A lying baby kicks this key to sound a note on a toy piano. There are four in a row, 48 mm apart. Positions are from the hinge axis, with "up" toward the foot (mm).

- Hinge: forks 8 wide and 4.4 across inside, centred 24 to either side and shared with the next key. They open downward, and each is closed by a post whose end is 2.2 below the axis, which bears the pin when the key is kicked.
- Housing: underside 2.2 above the axis, outer face 4.4 above. The window is 38.8 x 65, with 6.4 corners, centred 36 from the axis.
- The housing stops the key at rest. Kicked, it must land on a post 72 from the axis whose end is 3.0 below it.
- A rubber switch dome, 36 from the axis, rests against the key 5.6 below the axis. It needs 1.0 to 1.5 of push and returns the key.
- A lamp under the key must light it.
- Kick: 100 N anywhere on the key.
- Number needed: 400,000 a year.

Light has to pass through and a heel has to bounce off, so the key is moulded in a transparent grade of ABS and frosted.

The cap is a hollow box, 38 x 64 mm, with a 2 mm wall and rounded edges. It stands 5.1 mm proud of the housing and stays proud when pressed. A 4 mm pin, 47 mm long, is moulded across the hinge end, and each of its ends reaches 3.5 mm into a fork. At the other end a flat tab runs under the housing to 74 mm from the axis. Its top meets the housing at rest, and its underside lands on the post after 3 mm.

A hollow post pushes the dome. Halfway along the lever it moves 1.5 mm, enough to close the switch.

A kick in the middle is shared equally by hinge and stop. The worst is a kick at a hinge corner, nearly all on one pin end: 100 x 3.3 / 6.3 mm³ = 52 MPa in bending. That is above ABS's 42 in tension and below its 65 or so in bending, so it is to be tested.

The model, in CadQuery:

```python
"""Key."""

import math

import cadquery as cq

DRAFT = 1.5
CORE_DRAFT = 0.6
WALL = 2.2
FRONT_H = 15
KEY_PITCH = 48
KEY_W = 38
KEY_L = 64
KEY_H = 9.5
KEY_PIN = 4
CEILING = FRONT_H - WALL
HINGE_Y, HINGE_Z, KEY_Y, TAB_Y = 13, CEILING - WALL, -KEY_L / 2 - 4, -KEY_L - 8
BOARD_Y = -23
DOME_H = 5


def pad(length, width, radius, y, height, angle=CORE_DRAFT):
    """A drafted block or pocket, with that outline at its foot."""
    outline = cq.Sketch().rect(length, width).vertices().fillet(radius)
    return cq.Workplane("XY", origin=(0, y, 0)).placeSketch(outline).extrude(height, taper=angle)


def pillow(height, edge, inset=0):
    """The round-edged cap; with an inset, the room in it."""
    body = pad(KEY_W - 2 * inset, KEY_L - 2 * inset, 6 - inset, KEY_Y, height - inset, DRAFT)
    return body.faces(">Z").edges().fillet(edge - inset)


def post(d, root, tip, bore, y):
    """A drafted sleeve, d across at the height root."""
    slope = abs(tip - root) * math.tan(math.radians(CORE_DRAFT))
    return (
        cq.Workplane("XZ", origin=(0, y, 0))
        .polyline([(bore / 2, root), (d / 2, root), (d / 2 - slope, tip), (bore / 2 + slope, tip)])
        .close()
        .revolve(360, (0, 0, 0), (0, 1, 0))
    )


pin = (
    cq.Workplane("YZ", origin=(-(KEY_PITCH - 1) / 2, 0, 0))
    .circle(KEY_PIN / 2)
    .extrude(KEY_PITCH - 1)
)

result = (
    pillow(KEY_H, 3.5)
    .union(pad(KEY_W - 1, 2 - TAB_Y, 1, TAB_Y / 2 - 1, WALL))  # web to the pin, and stop tab
    .union(pin)
    .cut(pillow(KEY_H, 3.5, 2))
    .union(post(6, KEY_H - 1, DOME_H - HINGE_Z, 3, BOARD_Y - HINGE_Y))
)
```
